Needed: 3,000 a year of the moving finger of an air gripper, which rolls in a guide and carries a jaw. Origin: the blade's centre line, at the height of the roller rows; x is outward travel, 7 mm from closed to open.
- Two rows of six crossed 3 mm rollers, at y ±8.15, from x -9.5 to 8 when closed.
- Channel 17 wide, floor at -3. The opposite finger begins beyond x -15.
- Drive: a 4.98 ball at x -2.5, height 3.6 to 4.0, on an arm from below that tilts 14 degrees each way and thickens to 5.5 at 9.5 from the ball.
- Cover cuff, 3 wide, at height 11 to 14.
- Jaw: 10 (x) by 12 section, tip at 40.5, M5 screws along x at 22.5 and 34.5.
- A retaining plate on the slide's outer end, with two M2 screws at y ±3.
- At height 33: 83 N inward, 118 N sideways or 255 N lengthwise.
- Coolant mist.

Rollers need a hard surface, while the blade needs toughness and threads that can be cut. Case-hardening steel 16MnCr5 gives both: the part is milled from flat bar, only the slide and the ball socket are hardened, with the two M2 holes masked to keep their threads from turning brittle, and the vees and socket are ground. Blackening gives light protection against rust.

The slide is 24.5 mm long and sits 2.25 inward of the blade. It stops 0.5 mm short of the middle plane and covers all six rollers. Each 90 degree vee has a relief at its root for the grinding wheel and a countersunk mouth to lead the rollers in.

The socket is a 5 mm bore, so the ball can slide lengthwise as its arm swings. Its mouth widens to 8.5 mm for the tilting arm.

A 13 mm square shoulder carries the blade up to the cuff's groove, which is 0.5 deep with round corners. There 118 N over 22 mm bends a 9 x 11 section to 14 MPa, far below what the steel bears.

CAD program (CadQuery, mm):

```python
"""Finger. The blade on the z axis, the slide's underside at z = 0, +x outward.

The brief's heights start at the roller rows, at z = 2.7 here.
length, slide_start, slide_end, cover_end, cuff_z and race_z are heights above the gripper's rear face;
finger_x, pivot_x and tip_x are measured from its middle plane.
"""

from math import radians, sqrt, tan
import cadquery as cq

lead_in = 0.3
edge_break = 0.3
length = 115
finger_w, finger_t, finger_x = 10, 12, 15
finger_stroke = 7
jaw_m, jaw_pitch, jaw_first, jaw_lead = 5, 12, 6, 0.2  # M5 for the jaws
finger_edge = 0.4
slide_l, slide_w, slide_inward = 24.5, 15.6, 2.25  # the finger's slide and its offset from the blade
slide_start, slide_end = 71.8, 77.5
shoulder_w, shoulder_r, shoulder_root = 13, 2, 0.75  # from the slide to the cuff's groove
cuff_groove_w, cuff_groove_depth, cuff_groove_r = 3, 0.5, 1.5
cover_end = 87.5
collar_h = 1
cuff_z = cover_end + collar_h - cuff_groove_w
pivot_x = 16
tip_x = pivot_x - finger_stroke / 2
socket_d, socket_depth, socket_pilot, socket_drill = 5, 8.5, 4.8, 9.3  # the ball's bore in the finger
throat_d, throat_depth = 8.5, 3.4  # the bore's wider mouth, in which the arm swings
roller_d = 3
race_preload, race_relief = 0.002, 0.8  # each raceway pair is gauged, and takes the grade of rollers that is so much too large
race_depth = (roller_d - race_preload) / sqrt(2)  # from the row's centre line to the root of each 90 degree vee
race_mouth = 4  # across the countersink that leads the rollers in
slide_gap = 0.7
race_y, race_z = (slide_w + slide_gap) / 2, 74.5
stopper_m = 2
stopper_pitch = 6
stopper_thread = 3.2
stopper_drill = 4
stopper_lead = 0.1
tap_drill = {2: 1.6, 3: 2.5, 5: 4.2, 6: 5}
drill_point = 118


def half_section(points):
    """Half of a turned section, from (diameter, z) corners."""
    return cq.Workplane("XZ").polyline([(d / 2, z) for d, z in points]).close()


def bored(steps, point=True, mouth=lead_in):
    """The room of a chamfered hole that runs down from z = 0 in (diameter, depth) steps."""
    first, (last, bottom) = steps[0][0], steps[-1]
    corners, top = [(0, 0), (first + 2 * mouth, 0)], mouth
    for d, depth in steps:
        corners += [(d, -top), (d, -depth)]
        top = depth
    corners.append((0, -bottom - point * last / 2 / tan(radians(drill_point / 2))))
    return half_section(corners).revolve(360, (0, 0, 0), (0, 1, 0))


def cut_holes(part, hole, planes):
    """Takes the same hole out of the part, at each plane."""
    for plane in planes:
        part = part.cut(cq.Workplane(obj=hole.val().moved(plane.location)))
    return part


def raceways(height):
    """The room of both roller rows: facing vees, each with a grinding relief at its root."""
    rows = [(race_y, 0), (-race_y, 0)]
    return (
        cq.Workplane("YZ", origin=(0, 0, height))
        .pushPoints(rows).polygon(4, 2 * race_depth).extrude(slide_l, both=True)
        .pushPoints(rows).rect(2 * race_depth, race_relief).extrude(slide_l, both=True)
    )


def race_mouths(part, ends, height):
    """Countersinks the raceways at each end x."""
    reach = race_mouth / 2
    for x in ends:
        for y in (race_y, -race_y):
            cone = cq.Solid.makeCone(reach, 0, reach, cq.Vector(x, y, height), cq.Vector(-x, 0, 0))
            part = part.cut(cq.Workplane(obj=cone))
    return part


slide_ends = (-slide_inward - slide_l / 2, -slide_inward + slide_l / 2)
jaw_holes = [length - jaw_first - k * jaw_pitch - slide_start for k in range(2)]


def rounded(w, t, r):
    """A rectangle with rounded corners."""
    return cq.Sketch().rect(w, t).vertices().fillet(r)


def cuff_seat():
    """The floor of a finger's groove."""
    across = 2 * cuff_groove_depth
    return rounded(finger_w - across, finger_t - across, cuff_groove_r)


slide_h = slide_end - slide_start
root = shoulder_w / 2 + 0.1
shoulder = (
    cq.Workplane("XY")
    .placeSketch(rounded(shoulder_w, shoulder_w, shoulder_r))
    .extrude(cuff_z - slide_start)
)
seat = cq.Workplane("XY").placeSketch(cuff_seat()).extrude(length - slide_start)
blade = (
    cq.Workplane("XY", origin=(0, 0, cuff_z + cuff_groove_w - slide_start))
    .placeSketch(rounded(finger_w, finger_t, finger_edge))
    .extrude(length - cuff_z - cuff_groove_w)
)
finger = (
    cq.Workplane("XY")
    .box(slide_l, slide_w, slide_h, centered=(True, True, False))
    .translate((-slide_inward, 0, 0))
    .union(shoulder)
    .edges(cq.selectors.BoxSelector((-root, -root, slide_h - 0.1), (root, root, slide_h + 0.1), boundingbox=True))
    .fillet(shoulder_root)
    .union(seat)
    .union(blade)
    .faces(">Z").edges().chamfer(edge_break)
)

# Raceways, and the socket for the lever's ball
finger = finger.cut(raceways(race_z - slide_start))
finger = race_mouths(finger, slide_ends, race_z - slide_start)
socket = cq.Plane(origin=(tip_x - finger_x, 0, 0), normal=(0, 0, -1))
finger = cut_holes(finger, bored([(throat_d, throat_depth)]), [socket])
finger = cut_holes(finger, bored([(socket_d, socket_depth), (socket_pilot, socket_drill)]), [socket])

# Holes for the jaw and the stopper plate
finger = cut_holes(
    finger,
    bored([(jaw_m, finger_w / 2)], point=False, mouth=jaw_lead),
    [cq.Plane(origin=(s * finger_w / 2, 0, z), normal=(s, 0, 0)) for z in jaw_holes for s in (1, -1)],
)
finger = cut_holes(
    finger,
    bored([(stopper_m, stopper_thread), (tap_drill[stopper_m], stopper_drill)], mouth=stopper_lead),
    [cq.Plane(origin=(slide_ends[1], s * stopper_pitch / 2, race_z - slide_start), normal=(1, 0, 0)) for s in (1, -1)],
)

result = finger
```
